This plate is the floor of a bench-top drive unit, and takes the heat of a motor and a servo drive. Dimensions are from its centre. The motor stands at (-58, 0) on a 30 mm spigot, 3 mm long, with four M4 screws from below at radius 30 and 45° to the axes. The drive's M3 screws stand at x = 1 and 33, y = ±26; a battery carrier's at x = 51 and 95, y = ±71.5. These eight enter from above. A box, 240 × 160 mm with 10 mm corners, is held from below by M3 screws at (±112, ±72). Four feet, 16 mm across and 5 mm high, are glued under the plate at (±90, ±65) and keep the button heads of the screws from below, up to 2.2 mm high, off the bench. M6 bolts fix the unit to a bench that is drilled to suit, and must be reachable with the box on. A stumbling wearer may tug the box with 200 N, 72 mm above the plate. Ten a year, indoors.

Heat and a firm footing both ask for a thick metal plate, so I use 10 mm aluminium 6061-T6. It weighs about 1.04 kg and stores some 930 J per kelvin, which evens out short bursts from the motor.

The outline follows the box. Two ears at each end, 18 mm wide, stand 18 mm out, so the M6 bolts at 258 × 100 mm are reachable with the box closed. The feet hold the ears 5 mm off the bench, so each bolt needs a 5 mm metal spacer under its ear; without it, tightening squashes the feet or bends the ear.

A laser cuts the outline and the 30.4 mm spigot hole. Holes smaller than the plate is thick are drilled. The eight M3 holes for drive and carrier are tapped through, so those units come off from above without nuts. Motor and box get clearance holes, 4.5 and 3.4 mm, for their screws from below.

The model, in FreeCAD:

```python
"""Base plate."""

import math
import FreeCAD as App
import Part
from FreeCAD import Vector

M3_CLEAR = 3.4
M4_CLEAR = 4.5
BOX_L = 240
BOX_W = 160
BOX_R = 10
BASE_T = 10
BENCH_BOLTS, BENCH_BOLT_D, EAR_W = (258, 100), 6.6, 18  # M6
BOX_SCREWS = (224, 144)
MOTOR_X = -58
SPIGOT_D = 30
MOTOR_FOOT_R = 30
DRIVE_X = 17
DRIVE_SCREWS = (32, 52)
PACK_X = 73
CARRIER_SCREWS = (44, 143)


def polar(radius, angle):
    return radius * math.cos(math.radians(angle)), radius * math.sin(math.radians(angle))


def corners(size):
    return [(i * size[0] / 2, j * size[1] / 2) for i in (-1, 1) for j in (-1, 1)]


def ear(y):
    x, r, z = BENCH_BOLTS[0] / 2, EAR_W / 2, -BASE_T
    a, b = Vector(-x, y - r, z), Vector(x, y - r, z)
    c, d = Vector(x, y + r, z), Vector(-x, y + r, z)
    wire = Part.Wire([
        Part.LineSegment(a, b).toShape(),
        Part.Arc(b, Vector(x + r, y, z), c).toShape(),
        Part.LineSegment(c, d).toShape(),
        Part.Arc(d, Vector(-x - r, y, z), a).toShape(),
    ])
    return Part.Face(wire).extrude(Vector(0, 0, BASE_T))


def holes(points, radius):
    return [Part.makeCylinder(radius, BASE_T + 2, Vector(x, y, -BASE_T - 1)) for x, y in points]


MOTOR_FOOT_HOLES = [polar(MOTOR_FOOT_R, 45 + 90 * k) for k in range(4)]
DRIVE_HOLES = [(DRIVE_X + x, y) for x, y in corners(DRIVE_SCREWS)]
CARRIER_HOLES = [(PACK_X + x, y) for x, y in corners(CARRIER_SCREWS)]

base = Part.makeBox(BOX_L, BOX_W, BASE_T, Vector(-BOX_L / 2, -BOX_W / 2, -BASE_T))
base = base.makeFillet(BOX_R, [e for e in base.Edges if e.BoundBox.ZLength > BASE_T / 2])
base = base.multiFuse([ear(j * BENCH_BOLTS[1] / 2) for j in (-1, 1)]).removeSplitter()  # ears

base = base.cut(
    holes(corners(BENCH_BOLTS), BENCH_BOLT_D / 2)
    + holes([(MOTOR_X, 0)], SPIGOT_D / 2 + 0.2)
    + holes([(MOTOR_X + x, y) for x, y in MOTOR_FOOT_HOLES], M4_CLEAR / 2)
    + holes(corners(BOX_SCREWS), M3_CLEAR / 2)
    + holes(DRIVE_HOLES + CARRIER_HOLES, 1.5)  # M3
)

result = base
Part.show(result)
```
